Conveyor axles are made 678 mm long for a gap of 680 mm, so that they drop in between welded beams. Something must fill the space at each end before the axle is screwed tight.

Datum: the axle's centre.

- The axle end sits in an open-topped notch, 13.2 mm wide, with its floor 7.5 mm below the centre and its top 7 mm above.
- An M10 screw passes along the axis, through a 10.4 mm hole in the beam.
- The roller's end turns 8 mm from the beam, and reaches 21 to 25 mm above the centre.
- On one side all fillers must be equally thick, to keep the chain sprockets in line. On the other, the fitter chooses between 0.5 and 2 mm to suit the welded gap.
- It is put in and taken out from above, with the axle already in place and the screw out.
- Indoor use, no later painting.
- 2200 a year.

The filler is a small flat tongue that slides down the notch behind the axle. The nominal space is 2 mm in all, so the standard piece is 1 mm thick; the fitter's side uses the same outline in other gauges.

It is 12.8 mm wide, which gives 0.4 mm of play in the notch. Its foot lies 7.5 mm below the centre, so when it touches the notch's floor its 10.4 mm hole is in line with the screw, without any feeling about. The top reaches 20 mm above the centre. That leaves 13 mm standing out of the notch for long-nose pliers, which take it by its two edges. Fingers don't get in: the tab lies flat on the beam, and the roller's end stands 7 mm in front of it and reaches higher.

Galvanised DX51D sheet comes in the gauges needed and is used as cut, with no later coating to alter the thickness. The laser cuts it with 2 mm corner radii. Beside the hole only 1.2 mm of metal is left, which is enough because the piece is only squeezed.

The part in FreeCAD (millimetres):

```python
"""Axle shim. Slid into the notch behind an axle's end. The left ones are alike, which lines the sprockets up; the right ones are chosen from 0.5 to 2 to fill the gap."""

import FreeCAD as App
import Part
from FreeCAD import Vector

SHIM_T, SHIM_W, SHIM_TAB, AXLE_HOLE = 1, 12.8, 20, 10.4  # one at each end of an axle
BEARING_D = 15

shim = Part.makeBox(SHIM_W, BEARING_D / 2 + SHIM_TAB, SHIM_T, Vector(-SHIM_W / 2, -BEARING_D / 2, 0))
corners = [e for e in shim.Edges if abs(e.CenterOfMass.z - SHIM_T / 2) < 1e-6]
shim = shim.makeFillet(2, corners)
shim = shim.cut(Part.makeCylinder(AXLE_HOLE / 2, SHIM_T + 2, Vector(0, 0, -1)))

result = shim
Part.show(result)
```
